We need a permanent pivot pin for the joints of a small toggle clamp. Each joint has two outer plates, 3.42 mm thick, with their inner faces 6.02 mm apart: 12.86 mm over the outside. Between them turns a 5.32 mm layer. All holes are reamed to 6.00 mm.

The plates must stay free to turn after fitting, and slack matters, because the clamp's arm magnifies it several times at the tip. The hardest-worked joint carries 4.7 kN from the inner layer to the two outer plates.

Neighbouring pins come as close as 14 mm, centre to centre, with their ends at the same level. The joints are greased and work in wood dust. There are eight per jig, so 8,000 a year.

With 6.00 mm holes the shank is ground to 5.96 mm, which leaves 0.04 mm on the diameter before plating. The load shears it in two planes: 4,700 / (2 x 27.9 mm²) = 84 MPa. A soft cold-heading steel, C10C, carries that and can still be formed at assembly.

The shank is 12.86 mm long, exactly the width of the joint. One end has a headed dome. The other starts as a 5 mm tenon and is spun over on to the shank's shoulder. The shoulder takes the forming force, so the shank does not swell in the holes and the plates are not pinched.

Both finished heads are 9 mm across and 2 mm high. They overlap the hole by 1.5 mm all round and leave 5 mm between the heads of the closest pins. Heading suits the quantity, and zinc plating protects the rivet.

CAD program (CadQuery, mm):

```python
"""Pivot rivet."""

import math

import cadquery as cq

THIN = 2.66
THICK = 3.42
RIVET_D = 5.96
RIVET_HEAD_D, RIVET_HEAD_H = 9, 2
PLAY = 0.35
CHEEK = THIN + PLAY  # inner face of the outer layer, from the middle plane
RIVET_GRIP = 2 * (CHEEK + THICK)

# domed head: sphere radius and half the angle from the crown to the rim
DOME_R = ((RIVET_HEAD_D / 2) ** 2 + RIVET_HEAD_H**2) / (2 * RIVET_HEAD_H)
DOME_MID = math.asin(RIVET_HEAD_D / 2 / DOME_R) / 2
TOP = RIVET_GRIP / 2 + RIVET_HEAD_H

rivet = (
    cq.Workplane("XZ")
    .moveTo(0, TOP)
    .threePointArc(
        (DOME_R * math.sin(DOME_MID), TOP - DOME_R * (1 - math.cos(DOME_MID))),
        (RIVET_HEAD_D / 2, RIVET_GRIP / 2),
    )
    .lineTo(RIVET_D / 2, RIVET_GRIP / 2)
    .lineTo(RIVET_D / 2, 0)
    .lineTo(0, 0)
    .close()
    .revolve(360, (0, 0, 0), (0, 1, 0))
    .mirror("XY", union=True)
)

result = rivet
```
